This is the hinge between a lifting boom's link and the knuckle at its outer end. Measure from the middle of the hinge.

- Two knuckle cheeks, each 10 mm thick, outer faces at ±58 mm, reamed 30 H7.
- Between them, two PTFE-lined bushes of 30 mm bore, from 21 to 47 mm on each side. The link turns on these through 88°.
- Each end is held by a 5 mm keeper plate on the cheek, with a 22.4 mm hole that has a flat 9.2 mm from its centre. Both keepers have their flat on the same side of the pin. It must stop the pin from turning and from sliding out.
- Loads: 27 kN across the pin with the arm straight; a tilting couple of up to 2 kN·m with the load swung square. In between both act, and one cheek takes up to 23 kN.
- Coolant mist, no greasing.
- 120 needed a year.

The combined load decides the strength: 23 kN at one cheek, whose middle is 19 mm from the bush's middle. That is 0.44 kN·m, or about 165 N/mm² in a 30 mm pin. Tempered 42CrMo4 has plenty in hand.

Dry bushes need a smooth surface that doesn't rust, so the pin is turned, ground to 29.94 and hard-chromed to 29.96.

The full diameter is 115 mm long, 0.5 short of each cheek's outer face. The keepers then lie flat on the cheeks and are not pushed off by the pin. At each end a 22 mm spigot with a flat 9 mm from the centre goes through the keeper and ends 1 mm proud. Both ends are alike, so the pin goes in either way round, and chamfers guide it through the bushes.

The model, in build123d:

```python
"""Knuckle pin."""

from build123d import *

SLAB_T = 180
FORK_ROOM = 110
BASE = FORK_ROOM + SLAB_T
COLUMN_W = 180
PIVOT_X, PIVOT_Z, LINK_GAP = 120, 2113, 270
LINK = 1850
RAISED = 27
LUG_X = -415
LUG_Z = -116
RIB_T = 12
FORK_GAP = 28
LINK_PIN = 30
PIN_PLAY = 0.04
CHROME = 0.01
SPIGOT_D, SPIGOT_L, SPIGOT_FLAT, PIN_FLOAT = 22, 6, 9, 0.5  # a pin's shoulders stay short of the keepers
RAM_X = -155
RAM_Z = 978
KNUCKLE_T, KNUCKLE_GAP = 10, 96
LOW = (Align.CENTER, Align.CENTER, Align.MIN)
CUT = Mode.SUBTRACT
NEAR = Rot(90, 0, 0)
COLUMN = Pos(0, 0, BASE)
UPPER = COLUMN * Pos(PIVOT_X, 0, PIVOT_Z) * Rot(0, -RAISED, 0)
KNUCKLE = Pos((UPPER * Pos(LINK, 0, 0)).position)
PINS = [(COLUMN * Pos(PIVOT_X, 0, PIVOT_Z) * NEAR * Rot(0, 0, -90), COLUMN_W / 2),
        (COLUMN * Pos(PIVOT_X, 0, PIVOT_Z - LINK_GAP) * NEAR * Rot(0, 0, 90), COLUMN_W / 2),
        (KNUCKLE * NEAR * Rot(0, 0, -90), KNUCKLE_GAP / 2 + KNUCKLE_T),
        (KNUCKLE * Pos(0, 0, -LINK_GAP) * NEAR * Rot(0, 0, 90), KNUCKLE_GAP / 2 + KNUCKLE_T),
        (COLUMN * Pos(RAM_X, 0, RAM_Z) * NEAR, FORK_GAP / 2 + RIB_T),
        (UPPER * Pos(LUG_X, 0, LUG_Z) * NEAR * Rot(0, 0, 90), FORK_GAP / 2 + RIB_T)]


def round_bar(d, z0, z1, mode=Mode.ADD):
    with Locations((0, 0, min(z0, z1))):
        Cylinder(d / 2, abs(z1 - z0), align=LOW, mode=mode)


def block(long, wide, z0, z1, mode=Mode.ADD):
    with Locations((0, 0, min(z0, z1))):
        Box(long, wide, abs(z1 - z0), align=LOW, mode=mode)


def rim(part, d, z):
    """The circular edge of that diameter at that height."""
    return [e for e in part.edges().filter_by(GeomType.CIRCLE) if abs(2 * e.radius - d) < 1e-3 and abs(e.arc_center.Z - z) < 1e-3]


d = LINK_PIN
half = PINS[2][1]

ground, shoulder, tip = d - PIN_PLAY - 2 * CHROME, half - PIN_FLOAT, half + SPIGOT_L
with BuildPart() as pin:
    round_bar(ground, 0, shoulder)
    chamfer(rim(pin, ground, shoulder), 1)
    round_bar(SPIGOT_D, shoulder, tip)
    chamfer(rim(pin, SPIGOT_D, tip), 0.8)
    with Locations((SPIGOT_FLAT + d / 2, 0, 0)):
        block(d, d, shoulder, tip, CUT)  # the keeper holds it by this flat
    mirror(about=Plane.XY)

result = pin.part
```
